Each drive wheel of a robot vacuum hangs on a swinging gear case. This part closes the case, supports its shafts and forms the outer pivot. x runs from pivot to axle; z runs outward from the case's inner face.

- Left and right cases are mirror images; one part must fit both.
- Case rim: z 14.5, 16.6 to 18.5 mm round the line from x 0 to 55.8. Pilot holes for 2.2 mm screws at (72.6, ±11.8) and (−12, ±16.6).
- Gear pins, 2 mm: at x 18.6, ending at z 17, gear below z 11.8; at x 37.2, ending at z 18.7, gear below z 16.6.
- Axle at x 55.8 in a 5 x 8 x 4 mm bush, loaded to 60 N.
- Pivot at x 0 turns in a 7.3 mm saddle at z 21 to 23.2, loaded to 55 N when the machine is lifted by one wheel.
- The wheel's rim and tyre start at z 20; inside 24 mm radius it is hollow to z 24.8.
- Greased gears; 100,000 a year.

Everything is laid out symmetrically about the line from pivot to axle, so one injection mould serves both sides. ABS carries the loads easily. The 7 mm trunnion has a 4 mm core, a section modulus of 30 mm³. With 55 N at the saddle's far edge, 2.9 mm from the shoulder, the stress is 55 x 2.9 / 30 = 5 MPa. The core also avoids a thick lump.

The cover is 2 mm thick and ends at z 19, 1 mm short of the tyre. Screw heads sit in wells at z 16.5, below that face.

The first pin's boss reaches down to z 11.95 and keeps its gear in place with 0.15 mm of play. The second pin reaches further out, so its hole goes through the cover, and a small boss outside closes it. The axle's bush is pressed into a 7.92 mm seat, and a 1 mm lip stops it from working outward.

The model, in CadQuery:

```python
"""Gear lid."""

import cadquery as cq

WALL = 2
DRAFT = 1
RIB_DRAFT = 0.6
SMALL_CLEAR = 2.6
SMALL_BOSS = 5.2
FINE_MODULE = 0.6
PINION_TEETH = 12
WHEEL_TEETH = 50
STAGE = FINE_MODULE * (PINION_TEETH + WHEEL_TEETH) / 2
ARM_LONG = 3 * STAGE
PLANE_PITCH = 4.8
FIRST_PLANE = 2.6
CLUSTER_LONG = 9.2
GEAR_PIN = 2
CASE_R, CASE_H, LID_R, LID_H = 18.5, 14.5, 20, 19
CASE_BOSSES = [(ARM_LONG + 16.8, y) for y in (11.8, -11.8)] + [(-12, y) for y in (16.6, -16.6)]
TRUNNION = 7
AXLE = 5
AXLE_BUSH = (5, 8, 4)
BUSH_PRESS = 0.08


def arm(radius, z0, z1, draft=0):
    return (
        cq.Workplane("XY", origin=(ARM_LONG / 2, 0, z0))
        .slot2D(ARM_LONG + 2 * radius, 2 * radius)
        .extrude(z1 - z0, taper=draft)
    )


def discs(diameter, places, z0, z1, draft=0):
    """Round pegs from z0 to z1, narrowing on the way."""
    return (
        cq.Workplane("XY", origin=(0, 0, z0))
        .pushPoints(places)
        .circle(diameter / 2)
        .extrude(z1 - z0, taper=draft)
    )


inside, axle = LID_H - WALL, [(ARM_LONG, 0)]
first_pin, second_pin = [(STAGE, 0)], [(2 * STAGE, 0)]
first_end = FIRST_PLANE + CLUSTER_LONG + 0.15
second_end = FIRST_PLANE + PLANE_PITCH + CLUSTER_LONG + 0.15
bush_end = inside + AXLE_BUSH[2]
bush_bore = AXLE_BUSH[1] - BUSH_PRESS
lead = 0.4

result = (
    arm(LID_R, CASE_H, LID_H, DRAFT)
    # case screws
    .union(discs(SMALL_BOSS + 0.3, CASE_BOSSES, CASE_H, CASE_H + WALL))
    .cut(arm(CASE_R - 1.4, CASE_H, inside))
    .cut(discs(4.8, CASE_BOSSES, LID_H, CASE_H + WALL, RIB_DRAFT))
    .cut(discs(SMALL_CLEAR, CASE_BOSSES, CASE_H + WALL, CASE_H))
    # gear pins
    .union(discs(5.2, first_pin, inside, first_end, DRAFT))
    .union(discs(5.2, second_pin, inside, second_end))
    .union(discs(5.2, second_pin, LID_H, LID_H + 0.9))
    .cut(discs(GEAR_PIN + 0.18, first_pin, first_end, inside + 0.5, RIB_DRAFT))
    .cut(discs(GEAR_PIN + 0.05, second_pin, FIRST_PLANE, LID_H))
    # trunnion
    .union(discs(12, [(0, 0)], LID_H, LID_H + 1.3))
    .union(discs(TRUNNION + 0.05, [(0, 0)], LID_H, LID_H + 5, RIB_DRAFT))
    .cut(discs(TRUNNION - 3, [(0, 0)], inside, LID_H + 3.5, DRAFT))
    # axle bush, with a lead-in to its seat
    .union(discs(AXLE_BUSH[1] + 3.8, axle, LID_H, bush_end + 1, DRAFT))
    .cut(discs(bush_bore, axle, inside, bush_end))
    .cut(discs(bush_bore + 2 * lead, axle, inside, inside + lead, 45))
    .cut(discs(AXLE + 0.8, axle, inside, bush_end + 1))
)
```
